The lower end of each plastic fender needs a hold on the metal wheel-arch liner beside it. The bracket stays on the fender when it is taken off.

- Fender: its inner face meets the liner's face at about 71°. A bonding pad, 40 × 24 mm and 5 mm thick, joins the bracket to it. The pad needs a flat seat over its full size.
- Liner: an M5 screw in a fixed nut, about 56 mm from the fender's inner face. From vehicle to vehicle this varies by up to 5 mm.
- Load: a person leaning or pulling on the fender, 100 N outward at the pad.
- Wheel spray, grit and salt; hands reach it during service.
- Number needed: 400 a year.

An angle bent from sheet suits both faces, and the screw's changing distance calls for a slot. I laser cut 2 mm S235, bend it once, tumble the edges and powder coat it.

The leg leans 19° toward the foot, so that the angle between them is 71° and the leg lies along the fender. It is 40 mm wide, like the pad, and 30 mm long. The bend's 4 mm outer radius uses up 4 × tan 54.5° = 5.6 mm of that. The remaining 24.4 mm just seats the 24 mm pad.

The foot is 68 mm long. Its slot is 5.5 mm wide and lets the screw sit anywhere from 14 to 60 mm behind the bend, more than the liner's variation needs.

A pull of 100 N at the pad's middle, 17 mm above the foot, bends the sheet with 1.7 N m. Beside the slot 34.5 mm of width remain, or 23 mm³, which gives 74 MPa, well under yield. The free corners have 3 mm radii for hands.

The model, in CadQuery:

```python
"""Fender bracket. The origin is the sharp outer corner of the bend, midway across the width; the foot lies on the liner toward -X, and the leg rises toward +Z along the fender."""

import math
import cadquery as cq

BRACKET_SLOT = (14, 60)
rake, foot, leg = 19, 68, 30
t, radius, width, corner = 2, 2, 40, 3

sin, cos = math.sin(math.radians(rake)), math.cos(math.radians(rake))
tip = (-leg * sin, leg * cos)
inner_tip = (tip[0] - t * cos, tip[1] - t * sin)
inner_bend = (-t * math.tan(math.radians(90 + rake) / 2), t)

part = (
    cq.Workplane("XZ")
    .polyline([(-foot, 0), (0, 0), tip, inner_tip, inner_bend, (-foot, t)])
    .close()
    .extrude(width / 2, both=True)
)

# the bend
part = part.edges("|Y").edges(">X").fillet(radius + t)
part = part.edges(cq.selectors.NearestToPointSelector((inner_bend[0], 0, inner_bend[1]))).fillet(radius)

# the corners of the foot and the leg
part = part.faces("<X").edges("|Z").fillet(corner)
part = part.faces(">Z").edges("not |Y").fillet(corner)

bracket_slot = (
    cq.Workplane("XY")
    .center(-sum(BRACKET_SLOT) / 2, 0)
    .slot2D(BRACKET_SLOT[1] - BRACKET_SLOT[0] + 5.5, 5.5)
    .extrude(t)
)

result = part.cut(bracket_slot)
```
